- Makes a compass's setting ring click every 3°.
- Datum: the ring's axis; x toward the cover's hinge, z = 0 at the hinge pin's height.
- Ring: 120 teeth, crests at radius 25.6, roots at 25.1, from z = −1 to 2.5. It can shift 0.15 mm off its axis in any direction.
- Hinge pin: 2.5 mm, across at x = 31, between housing lugs with inner faces at y = ±12.8. A 6 mm spring washer on the pin presses toward each lug with 25 N.
- Beside each lug, two ribs leave a gap at x = 28, 3.4 mm wide at z = −4 and 3.0 mm at z = −11.
- The cover's knuckles turn between y = 8.8 and 11.9 on both sides, and reach back to x = 25.7 at z = 1.8, and further above that.
- The cover's movement must not shift the click.
- Force at the tooth: 0.4 to 2 N.
- Grease, damp, −45 to +70 °C; non-magnetic. 100,000 a year.

A leaf that hangs on the existing hinge pin needs no screws. I blank it from 0.25 mm phosphor bronze, which is springy and non-magnetic, and form it on a multi-slide.

An ear at each end goes over the pin, where the washer clamps it to the lug. A tang 3 mm wide reaches down from each ear between the ribs, so the turning cover can't drag the spring round.

The strip, 1.9 mm high, first follows the lugs back to x = 23.5. Then it runs inward behind the knuckles, 0.3 mm clear of the teeth. In the middle it is bent to a nose with a 0.5 mm inside radius. The nose is too blunt to reach the roots, so it seats on both flanks, about 0.28 mm deep.

The ring can back away by 0.15 mm. With its free tip at x = 25.30, the nose would have only 0.02 mm of preload. It would then be loose in its notch, and a tooth would lift it by only 0.15 mm, which takes 0.2 to 0.5 N and can fall short of the 0.4 N needed. So the free tip stands 0.15 mm further in, at x = 25.15, and the nose still touches both flanks with the ring pushed back. A tooth bends the leaf by 0.30 to 0.60 mm, depending on where the ring sits, so the stiffness must lie between 1.4 and 3.3 N/mm.

The strip's height sets the stiffness. At 1.9 mm, EI is 108,000 × 1.9 × 0.25³ / 12 = 267 N·mm². Over 25 mm with clamped ends, that gives 192 × 267 / 25³ = 3.3 N/mm. The ends turn a little, because the legs between pin and corner bend too. Even if these are held only at the pin, 7.5 mm from the corner, the stiffness is 267 / (25³ / 192 + 25³ / (32 × (25 / 7.5 + 2))) = 1.5 N/mm. Passing a tooth thus takes 0.45 to 2.0 N wherever the ring sits. A strip 3.6 mm high could take 3.7 N.

Both ends of that range lie close to the limits, so the stiffness must be measured on a sample held as in the housing. The strip's height corrects it in proportion.

CAD program (CadQuery, mm):

```python
"""Detent spring. A strip that hangs on the hinge pin by its ears; its nose lies in a serration."""

import cadquery as cq

ROOT_R = 0.5
HINGE_X = 31
LUG_Y = 12.8
BEZEL_R = 25.6
DETENT_T, DETENT_W, DETENT_BEND = 0.25, 1.9, 0.5  # the strip's height sets its stiffness
TANG_X = 28
TANG_W = 3
TANG_L = 6
DETENT_Y = LUG_Y - DETENT_T  # the wave washers press its ears onto the drafted lugs
DETENT_PATH = [(HINGE_X, DETENT_Y), (23.5, DETENT_Y), (BEZEL_R + 1, 1.4), (BEZEL_R - 0.675, 0)]  # its nose, rounded to x = 25.15 when free, presses on the flanks wherever the ring sits
PIN_HOLE = 2.6
WASHER_D = 6


def mirrored(points):
    """A path from its half on the +y side."""
    return points + [(x, -y) for x, y in reversed(points) if y]


def detent_ear(y):
    """An ear and its tang, about the hinge pin."""
    plane_y = y + DETENT_T / 2
    tang = (
        cq.Workplane("XZ", origin=(TANG_X, plane_y, -TANG_L / 2))
        .rect(TANG_W, TANG_L)
        .extrude(DETENT_T)
        .edges("|Y")
        .fillet(ROOT_R)
    )
    return (
        cq.Workplane("XZ", origin=(HINGE_X, plane_y, 0))
        .circle(WASHER_D / 2)
        .extrude(DETENT_T)
        .union(tang)
    )


# The strip is drawn as a closed band, then opened between the ears
loop = cq.Wire.makePolygon(
    [cq.Vector(x, y, -DETENT_W / 2) for x, y in mirrored(DETENT_PATH)], close=True
)
loop = loop.fillet2D(DETENT_BEND + DETENT_T / 2, loop.Vertices())
opening = cq.Workplane(origin=(HINGE_X - PIN_HOLE / 2, 0, 0)).box(
    WASHER_D, 3 * LUG_Y, 2 * DETENT_W, centered=(False, True, True)
)
spring = (
    cq.Workplane("XY")
    .newObject(loop.offset2D(DETENT_T / 2) + loop.offset2D(-DETENT_T / 2))
    .toPending()
    .extrude(DETENT_W)
    .cut(opening)
)

for y in DETENT_Y, -DETENT_Y:
    spring = spring.union(detent_ear(y))

pin_hole = (
    cq.Workplane("XZ", origin=(HINGE_X, LUG_Y, 0))
    .circle(PIN_HOLE / 2)
    .extrude(2 * LUG_Y)
)
result = spring.cut(pin_hole)
```
